Two chains run side by side up a robot's hollow upper arm and turn its forearm at the elbow, 750 mm away. One of these sprockets drives each chain. Distances are from the arm's middle plane.

1. Chain: ISO 084, with 12.7 mm pitch, 7.75 mm rollers, plates 11.2 mm high and 14.8 mm over the pins. Its middle is at 39.5 mm.
2. The elbow turns exactly as far as the shaft.
3. Both strands pass between arm walls 42 mm to each side of the axis.
4. Shaft: 25 mm, with an 8 × 7 × 20 key. Shim rings, 28.5 mm across, lie against the part at 24.5 and 47 mm.
5. The shaft's drive gives 180 Nm at its peak. The forearm's air balancer pulls on a crank on the same shaft and adds up to 62 Nm. Both chains share the sum, 242 Nm.
6. The arm isn't sealed against paint mist.
7. 60 a year.

A large sprocket lowers the chain's pull, but the arm's walls limit it. With 17 teeth the pitch radius is 34.6 mm and the plates reach 40.2 mm, inside the 42 mm walls. With 18 they would reach 42.2 mm and rub. The far sprocket has 17 as well, for equal turn.

Each chain then pulls 121 Nm / 0.0346 m = 3.5 kN. The key presses on its slot with about 160 MPa, and with twice that if one chain ever carries all. C45 yields at about 305 MPa in bar of this size, but the side of a slot, backed by the metal round it, bears some 1.5 times that at a rare peak. So it takes both, and its teeth stand up to the rollers.

The hub fills the space between the shims, 22.5 mm, which gives the 20 mm key its full length. At 44 mm across it leaves 6 mm of metal over the keyway, and clears the chain's plates by 7 mm. The teeth, 4.4 mm wide, sit off the hub's middle, where the chain runs. Sides square right up to the tips would leave only 0.24 mm to the chain's inner plates on each side, and a plate could catch on a tooth as the chain runs on. So both sides of the blank's rim are rounded toward the tips, at a radius of 13 mm that takes 0.8 mm off each side there and leaves the plates about 1 mm.

The blank is turned from bar; the tooth gaps are then milled and the keyway cut.

The model, in CadQuery:

```python
"""Elbow drive sprocket."""

import math
import cadquery as cq

KEYS = {14: (5, 5, 3), 18: (6, 6, 3.5), 19: (6, 6, 3.5), 20: (6, 6, 3.5), 22: (6, 6, 3.5), 25: (8, 7, 4), 30: (8, 7, 4)}  # DIN 6885: shaft: width, height, depth in it
SLIP = 0.04  # play of a shaft or spigot that slides into its bore


def polar(radius, angle):
    return radius * math.cos(math.radians(angle)), radius * math.sin(math.radians(angle))


def turned_by(points, angle):
    c, s = polar(1, angle)
    return [(x * c - y * s, x * s + y * c) for x, y in points]


CHAINS = {"05B": (8, 5, 3, 7.1, 8.6), "06B": (9.525, 6.35, 5.72, 8.2, 13.5),
          "084": (12.7, 7.75, 4.88, 11.2, 14.8)}  # ISO 606: pitch, roller, inner width, plate height, width over the pins
ELBOW_TEETH = 17
UPPER_IN = 48
PIN_D = 25
SHIM_T = 1
SPROCKET_X = 24.5
SPROCKET_END = UPPER_IN - SHIM_T
ELBOW_CHAIN_X = 39.5
TOOTH_SIDE_R = 13  # rounds both sides of the rim, and takes 0.8 off each at the tips


def keyway_reach(d):
    _, height, depth = KEYS[d]
    return d / 2 + height - depth + 0.3


def groove(tip, form):
    """The points of one tooth space on +x, counter-clockwise round the wheel: tip radius, flank, round bottom, flank, tip radius."""
    bottom, depth, angle, corner = form
    centre, flank = cq.Vector(tip / 2 - depth + bottom, 0, 0), cq.Vector(*polar(1, angle), 0)
    across = cq.Vector(-flank.y, flank.x, 0)
    start = centre + across * (bottom + corner)
    run = math.sqrt((tip / 2 - corner) ** 2 - start.dot(across) ** 2) - start.dot(flank)
    fillet_centre = start + flank * run
    low, high = centre + across * bottom, fillet_centre - across * corner
    crest = fillet_centre + fillet_centre.normalized() * corner
    middle = fillet_centre + (high + crest - fillet_centre * 2).normalized() * corner
    side = [(p.x, p.y) for p in (low, high, middle, crest)]
    return [(x, -y) for x, y in reversed(side)] + [(centre.x - bottom, 0)] + side


def toothed(tip, teeth, form, low, high):
    """A wheel with tooth spaces of this form; a tooth stands on +x."""
    space = turned_by(groove(tip, form), 180 / teeth)
    wheel = cq.Workplane("XY", origin=(0, 0, low)).moveTo(space[0][0], -space[0][1])
    for k in range(teeth):
        top, a, b, c, d, e, f, g, h, i = turned_by([(tip / 2, 0), *space], 360 * k / teeth)
        wheel = (
            wheel.threePointArc(top, a)
            .threePointArc(b, c)
            .lineTo(*d)
            .threePointArc(e, f)
            .lineTo(*g)
            .threePointArc(h, i)
        )
    return wheel.close().extrude(high - low)


def pitch_d(chain, teeth):
    return CHAINS[chain][0] / math.sin(math.pi / teeth)


def sprocket_form(chain, teeth):
    """ISO 606: the diameter over the tips, and the tooth space."""
    roller = CHAINS[chain][1]
    tip = round(pitch_d(chain, teeth) + 0.55 * roller)
    return tip, (0.51 * roller, (tip - pitch_d(chain, teeth) + roller) / 2, 23, 0.6)


def tooth_width(chain):
    return round(0.91 * CHAINS[chain][2], 1)


def chain_teeth(chain, teeth, middle):
    """The rim's sides are rounded toward the tips, to lead the chain's inner plates on."""
    tip, form = sprocket_form(chain, teeth)
    width = tooth_width(chain)
    low, high = middle - width / 2, middle + width / 2
    shoulder = tip / 2 - 1  # here each side would bend by 30 degrees, were it not rounded
    bend = math.atan2(width / 2, 0.87 * width)
    leg = TOOTH_SIDE_R * math.tan(bend / 2)
    dx, dz = leg * math.cos(bend), leg * math.sin(bend)
    section = (
        cq.Workplane("XZ")
        .moveTo(0, low)
        .lineTo(shoulder - leg, low)
        .tangentArcPoint((shoulder + dx, low + dz), relative=False)
        .lineTo(shoulder + 0.87 * width, middle)
        .lineTo(shoulder + dx, high - dz)
        .tangentArcPoint((shoulder - leg, high), relative=False)
        .lineTo(0, high)
        .close()
        .revolve(360, (0, 0, 0), (0, 1, 0))
    )
    return toothed(tip, teeth, form, low - 1, high + 1).intersect(section)


def make_elbow_drive_sprocket():
    """z is the distance from the middle of the arm."""
    length = SPROCKET_END - SPROCKET_X
    keyway = (
        cq.Workplane("XY", origin=(0, 0, SPROCKET_X))
        .box(keyway_reach(PIN_D), KEYS[PIN_D][0], length, centered=(False, True, False))
    )
    return (
        cq.Workplane("XY", origin=(0, 0, SPROCKET_X))
        .circle(44 / 2)
        .extrude(length)
        .edges("%CIRCLE")
        .chamfer(0.5)
        .union(chain_teeth("084", ELBOW_TEETH, ELBOW_CHAIN_X))
        .faces(">Z")
        .workplane(origin=(0, 0, SPROCKET_END))
        .hole(PIN_D + SLIP)
        .faces("<Z or >Z")
        .edges(cq.selectors.RadiusNthSelector(0))
        .chamfer(0.3)
        .cut(keyway)
    )


result = make_elbow_drive_sprocket()
```
